On the digging boom of a seabed trencher, this plate is the inner of two, 90 mm apart, that take the force of the cylinder which tilts the boom; it also carries the guide on which the cable slides. From the centre of the boom's cross tube (400 mm along the boom, 300 mm high), which passes through it, the cylinder's 80 mm pin lies 170 mm toward the boom's head and 425 mm up, and the guide's 400 x 300 mm flange, 25 mm thick, is centred 105 mm the other way and 565 mm up, with eight M24 bolts on a grid of 165 by 115 mm and two 30 mm dowels 115 mm above its centre, 82 mm to each side. On the guide's side of the plate, a keeper of 120 x 40 mm locks the pin; its middle lies 50 mm from the pin's, downward and 30 degrees toward the head, and its two M12 bolts stand 80 mm apart. Behind the flange, a hollow section of 250 x 150 mm is welded between the two plates. The cylinder can hold 554 kN of pull or 802 kN of push, shared by both plates, and the guide can twist its flange with 74 kN m; two are needed a year.

Pin, cross tube and guide all meet in one plane, so one flat plate joins them without a bracket between. I cut it from 25 mm S355 and weld it round the cross tube, through an opening 3 mm larger than the tube.

Half the cylinder's pull is 277 kN, and half its push 401 kN. On the pin's bore the push makes 401,000 / (80 x 25) = 200 MPa. The eye's radius of 95 mm leaves 110 mm of net width, or 101 MPa under the pull. Just above the tube the plate is about 545 mm wide, and the push bends it with about 90 MPa.

The bolt holes are tapped through the plate, because the second plate leaves little room for nuts. The guide's twist puts 61 kN on a corner bolt, which bears on the thread's length with about 100 MPa.

The pin's bore is opened in line with the other plate's after welding. The dowel holes are reamed together with the guide's flange.

CAD program (OpenSCAD, mm):

```openscad
/* Slide horn. The origin lies on the axis of the boom's head shaft, with y toward the head and z up; the cross tube, here the saddle, is centred at y = -620. The guide's flange lies on the face x = 25. */

$fn = 96;

FIT_UP = 0.3;
TUBE_FIT = 3;
DOWEL = [30, 50];  // ISO 2338; its holes are reamed through this plate and the guide's flange together
RAM_PIN = 80;
RAM_LUG = 25;
KEEPER = [120, 40];
KEEPER_DEPTH = 10;
KEEPER_BOLT = 40;
SADDLE = [300, 400, 16];
SADDLE_Y = -620;
// the cylinder's pin, the radius of its eye, and the direction of its keeper in degrees
HORN = [-450, 425];
HORN_R = 95;
HORN_KEEPER = 300;
BEARER_AT = [-725, 565];
BEARER_BOLTS = [for (y = [-165, 0, 165], z = [-115, 0, 115]) if (y != 0 || z != 0) BEARER_AT + [y, z]];
BEARER_DOWELS = [for (y = [-82, 82]) BEARER_AT + [y, 115]];

function polar(r, degrees, centre = [0, 0]) = centre + r * [cos(degrees), sin(degrees)];

// The face that a string encloses, laid round circles [a, b, radius].
module wrapped(circles) {
    hull()
        for (c = circles)
            translate([c[0], c[1]]) circle(r = c[2]);
}

// Round holes, to be cut from a profile.
module holes(points, d) {
    for (p = points)
        translate(p) circle(d = d);
}

// The two bolts of the keeper that lies on that side of a pin.
function keeper_bolts(centre, pin, way) =
    let (middle = polar(pin / 2 - KEEPER_DEPTH + KEEPER[1] / 2, way, centre))
    [for (turn = [-90, 90]) polar(KEEPER_BOLT, way + turn, middle)];

// A pin's bore, with the tapped holes for its keeper.
module pin_seat(centre, pin, way) {
    holes([centre], pin);
    holes(keeper_bolts(centre, pin, way), 12);
}

// The middle of an opening with that much play, whose lower edge carries what is welded into it.
function above(at, play) = [at[0], at[1] + (play - FIT_UP) / 2];

// The opening for a rectangular section.
module window(size, at, turn = 0) {
    r = 2 * size[2];
    translate(above(at, TUBE_FIT))
        rotate(turn)
            offset(r = r)
                square([size[0] + TUBE_FIT - 2 * r, size[1] + TUBE_FIT - 2 * r], center = true);
}

// A plate round the saddle with the horn for the pitch cylinder and the slide.
module horn() {
    y = SADDLE[1] / 2 + 20;
    z = SADDLE[0] / 2 + 20;
    difference() {
        wrapped([
            [SADDLE_Y - y, -z, 40],
            [SADDLE_Y + y, -z, 40],
            [HORN[0], HORN[1], HORN_R],
            for (i = [7, 2, 0]) [BEARER_BOLTS[i][0], BEARER_BOLTS[i][1], 40]
        ]);
        window(SADDLE, [SADDLE_Y, 0], 90);
        pin_seat(HORN, RAM_PIN, HORN_KEEPER);
    }
}

rotate([90, 0, 90])
    linear_extrude(height = RAM_LUG)
        difference() {
            horn();
            holes(BEARER_BOLTS, 24);
            holes(BEARER_DOWELS, DOWEL[0]);
        }
```
